A direct-drive gimbal motor turns between two 2.5 mm plates, and its front ball bearing needs a holder on the inner face of the front plate. With that face as datum, the motor's spinning bell comes within 8 mm. The bearing is 15 x 24 x 5 mm, and its outer ring must stand 1 mm past the datum, into a pocket that centres it in the plate. Four M3 x 8 screws come through the plate on a 30 mm circle. The bearing carries 130 N across the shaft and up to 20 N along it. On the shaft, a 17.8 mm collar turns right behind the bearing. The yearly need is 1,000, for dry outdoor use.

The plate is too thin to hold a bearing, so a turned aluminium ring does it. Seat and mounting face are cut in one chucking, which keeps the bearing square to the plate.

The seat is 23.99 mm across, a light press, and 4 mm deep. That leaves the required 1 mm of the outer ring standing out as a pilot. Behind it a lip 1.5 mm thick with a 22 mm bore stops the outer ring and clears the 17.8 mm collar by 2.1 mm all round.

The ring is 5.5 mm thick in all, so 2.5 mm stays free before the bell. An M3 x 8 screw passes 2.5 mm of plate and uses exactly that thickness of thread, with the holes tapped right through. An outside diameter of 36 mm leaves 1.5 mm of metal on both sides of each thread. The load of 130 N is small for such a ring.

CAD program (FreeCAD, mm):

```python
"""Bearing holder. The datum, the front plate's inner face, is at z = 32; the bell lies below the holder, toward z = 0."""

from math import cos, radians, sin
import FreeCAD as App
import Part
from FreeCAD import Vector

M3 = 3
CHAMFER = 0.3
PITCH = 32  # between the inner faces of the two plates
BEARING_D = 24
BEARING_W = 5
BOLT_R, POCKET, LIP_D = 15, 1, 22  # each outer ring stands out of its seat, as the pilot in a plate's pocket
SEAT_GRIP = 0.01
SEAT_D = BEARING_D - SEAT_GRIP
FRONT_BEARING = PITCH + POCKET - BEARING_W
HOLDER_D, HOLDER_Z = 36, 26.5


def polar(r, angle):
    return r * cos(radians(angle)), r * sin(radians(angle))


def corners(profile):
    """The half section (radius, z) of a round piece; a third number is the corner's chamfer."""
    points = []
    for k, (r, z, *edge) in enumerate(profile):
        here = Vector(r, 0, z)
        if edge:
            for j in (k - 1, k + 1):
                side = profile[j % len(profile)]
                direction = (Vector(side[0], 0, side[1]) - here).normalize()
                points.append(here + direction * edge[0])
        else:
            points.append(here)
    return points


def lathe(profile):
    points = corners(profile)
    return Part.Face(Part.makePolygon(points + points[:1]))


def bolt_circle(r=BOLT_R):
    return [polar(r, 45 + 90 * k) for k in range(4)]


HOLDER_SECTION = [(LIP_D / 2, HOLDER_Z), (HOLDER_D / 2, HOLDER_Z, CHAMFER), (HOLDER_D / 2, PITCH, CHAMFER), (SEAT_D / 2, PITCH, CHAMFER), (SEAT_D / 2, FRONT_BEARING), (LIP_D / 2, FRONT_BEARING)]
section = lathe(HOLDER_SECTION)

holder = section.revolve(Vector(0, 0, 0), Vector(0, 0, 1), 360)
for x, y in bolt_circle():
    holder = holder.cut(Part.makeCylinder(M3 / 2, PITCH - HOLDER_Z + 2, Vector(x, y, HOLDER_Z - 1)))

result = holder
Part.show(result)
```
